Design the clip that takes the lower cap of a 10.3 mm cartridge fuse and passes 16 A to a wire terminal; 300,000 a year. X runs forward from the rail's face, and Y from the device's mid-height out toward this terminal.

The cap is centred at X 29.8 and covers Y 13.1 to 23.1. It swings in about an axis at X 41, Y 7.2, so it approaches from behind and from the mid-height side, moving outward and forward at about 45 degrees. The clip must hold it and release it by hand through 2,000 openings.

Its back sits at X 16.4, in a chamber 14.4 mm wide. A 1 mm wire spring passes behind it at Y 17.6 and presses the sides inward. Wires up to 25 mm² are clamped against its back at Y 31.7 by a flat steel floor, with 3.2 kN; a steel plate backs it up.

The cap slides in over the jaws' edge, so the lead-in belongs on that edge and not at the tips. Each jaw has a side flare 5 mm long, between X 21 and 26, behind the seat. It leans out 30 degrees and opens the way to more than 11 mm for the 10.3 mm cap.

The jaws are 5.6 mm wide and centred at Y 17.6, so their full width lies on the cap. Their hollow seats stand 9.9 mm apart, and the tips lean in to 9.3 mm, which keeps the cap from running out at the front.

Hard copper, 0.8 mm thick, is stamped, bent and silver-plated. The tail is 7.2 mm wide, which gives 2.8 A/mm² at 16 A, and runs to Y 38. Across it stand two embossed ridges, 0.3 mm high, so that the steel floor grips thin strands as well as thick wire.

CAD program (CadQuery, mm):

```python
"""Lower contact. The lower clip, which its cap enters from above, behind the seats"""

import math

import cadquery as cq

SCREW_Y = 31.7
CONTACT_T, TAIL_X, TAIL_W, TAIL_END = 0.8, 16.4, 7.2, 38
RIDGE_L, RIDGE_W, RIDGE_H, RIDGE_PITCH = 5.4, 1.1, 0.3, 3.4  # across the tail; the flat steel floor that clamps the wire closes on them
RIDGES = [(SCREW_Y + n * RIDGE_PITCH, 0) for n in (-0.5, 0.5)]
FUSE_D = 10.3
LOWER_JAW = 17.6
JAW_W = 5.6
JAW_CORNER = 0.8
JAW = [4.65, (93.7, 1.2), 9.95, (-10.7, 1.2), 0.85, (19, (FUSE_D + CONTACT_T) / 2), 0.85]  # seats 0.4 under the cap
FLARE, FLARE_FROM, FLARE_W = [0.3, (-30, 1.2), 0.9], 2.9, 5  # leads the lower cap in over the jaw's edge
PLAN = cq.Plane(origin=(0, LOWER_JAW, 0), xDir=(1, 0, 0), normal=(0, 1, 0))  # sketch in (X, -Z), extrude along Y


def bent(start, heading, runs):
    """The middle line of a bent strip, as (x, y, heading) at its start and at the middle and end of each run."""
    x, y = start
    stations = [(x, y, heading)]
    for run in runs:
        if isinstance(run, tuple):
            turn = run[0] / 2
            step = 2 * run[1] * math.sin(math.radians(abs(turn) / 2))
        else:
            turn, step = 0, run / 2
        for _ in range(2):
            direction = math.radians(heading + turn / 2)
            x += step * math.cos(direction)
            y += step * math.sin(direction)
            heading += turn
            stations.append((x, y, heading))
    return stations


def strip(plane, start, heading, runs):
    """The closed outline of a bent strip, CONTACT_T thick."""
    left, right = (
        [
            (x - side * math.sin(math.radians(h)), y + side * math.cos(math.radians(h)))
            for x, y, h in bent(start, heading, runs)
        ]
        for side in (CONTACT_T / 2, -CONTACT_T / 2)
    )
    profile = cq.Workplane(plane).moveTo(*right[0])
    for points, order in ((left, runs), (right[::-1], runs[::-1])):
        profile = profile.lineTo(*points[0])
        for run, middle, end in zip(order, points[1::2], points[2::2]):
            if isinstance(run, tuple):
                profile = profile.threePointArc(middle, end)
            else:
                profile = profile.lineTo(*end)
    return profile.close()


# Two jaws with hollow seats, and the ridged tail that the wire is clamped to
jaw_start = (TAIL_X + CONTACT_T / 2, 0)
jaw = (
    strip(PLAN, jaw_start, -90, JAW)
    .extrude(JAW_W / 2, both=True)
    .faces(">X")
    .edges("not |Y")
    .chamfer(JAW_CORNER)
)

leg_x, leg_y, leg_heading = bent(jaw_start, -90, [*JAW[:2], FLARE_FROM])[-1]
flare_plane = cq.Plane(
    origin=(leg_x, LOWER_JAW - JAW_W / 2, -leg_y),
    xDir=(0, -1, 0),
    normal=(math.cos(math.radians(leg_heading)), 0, -math.sin(math.radians(leg_heading))),
)
flare = strip(flare_plane, (0, 0), 0, FLARE).extrude(FLARE_W)
jaws = jaw.union(flare).mirror("XY", union=True)

tail_start = LOWER_JAW + JAW_W / 2
tail = (
    cq.Workplane("XY")
    .box(CONTACT_T, TAIL_END - tail_start, TAIL_W, centered=(False, False, True))
    .translate((TAIL_X, tail_start, 0))
)
ridge = (
    cq.Workplane(cq.Plane(origin=(TAIL_X, 0, 0), xDir=(0, 1, 0), normal=(-1, 0, 0)))
    .rect(RIDGE_W + 2 * RIDGE_H, RIDGE_L + 2 * RIDGE_H)
    .workplane(offset=RIDGE_H)
    .rect(RIDGE_W, RIDGE_L)
    .loft(ruled=True)
)
for y, z in RIDGES:
    tail = tail.union(ridge.translate((0, y, z))).cut(ridge.translate((CONTACT_T, y, z)))

result = jaws.union(tail)
```
